This ring seals a DN80 butterfly valve: against the disc, round the stem and against both pipe flanges. Sizes count from the pipe axis and the valve's middle plane.

- Body: bore 94 mm. Grooves of 98 mm diameter run from 11 to 15 mm on each side of the middle. Recesses of 99 mm diameter run from 19 mm out to the faces at 23 mm.
- Flat pipe flanges close on both faces.
- Disc: 78 mm, with a ball-shaped rim 5 mm wide. Its boss, 22 mm across, ends in flats 36.3 mm from the axis, on the stem line.
- Stem: 15.95 mm, passing through on both sides, turning 90°.
- Water with up to 50% glycol, -10 to 120 °C, 16 bar; shuts against the full 16 bar.
- It must be replaceable.
- 10,000 a year.

Hot water and glycol point to EPDM. The ring is compression moulded, with side slides for the waist and stem holes.

The free bore is 76.8 mm, so the disc squeezes the rubber 0.6 mm a side. The bore is straight for 8 mm, then opens to 81 mm at the faces, so away from the stem the disc meets full squeeze only near shut. Flats 35.4 mm from the axis press 0.9 mm on each boss end, where the rim cannot seal. Stem holes of 14.8 mm grip the stem.

The back is 94.6 mm across, 0.3 mm a side over the body's bore. Two tongues fill the grooves and hold the ring when the disc drags at it. The lips lie in the recesses, and the width of 49 mm leaves 1.5 mm proud of each face, so no separate flange gaskets are needed.

The model, in OpenSCAD:

```openscad
// Seat.

$fn = 180;

SEAT_OD = 94;
SEAT_W = 49;
SEAT_MOUTH = 81;
LIP_D = 98.6;
LIP_Z = 19;
TONGUE_D = 98;
TONGUE_Z = [11, 15];  // two tongues key the seat into grooves of the body
DISC_D = 78;
DISC_END = 36.3;
SQUEEZE = 0.6;   // of the seat by the disc, a side
SEAT_FIT = 0.3;  // of the seat by the body, a side
STEM_D = 16;

// The points, then their mirror images about x, in order round an outline.
function both(points) = concat(
    points,
    [for (i = [len(points) - 1 : -1 : 0]) [points[i][0], -points[i][1]]]
);

bore = DISC_D / 2 - SQUEEZE;
back = SEAT_OD / 2 + SEAT_FIT;
half = SEAT_W / 2;
flat = DISC_END - 1.5 * SQUEEZE;

tongue = [
    [back, TONGUE_Z[1]],
    [TONGUE_D / 2 + SEAT_FIT, TONGUE_Z[1]],
    [TONGUE_D / 2 + SEAT_FIT, TONGUE_Z[0]],
    [back, TONGUE_Z[0]]
];
side = concat([
    [bore, 4],
    [SEAT_MOUTH / 2, half],
    [LIP_D / 2 - 0.5, half],
    [LIP_D / 2, half - 0.5],
    [LIP_D / 2, LIP_Z],
    [back, LIP_Z]
], tongue);

difference() {
    union() {
        rotate_extrude()
            polygon(both(side));

        // presses on the disc's boss
        for (a = [90, -90])
            rotate([a, 0, 0])
                translate([0, 0, flat])
                    cylinder(h = SEAT_MOUTH / 2 - flat, r1 = 15, r2 = 23);
    }

    // grips the stem
    rotate([90, 0, 0])
        cylinder(h = 2 * SEAT_OD, r = STEM_D / 2 - SQUEEZE, center = true);
}
```
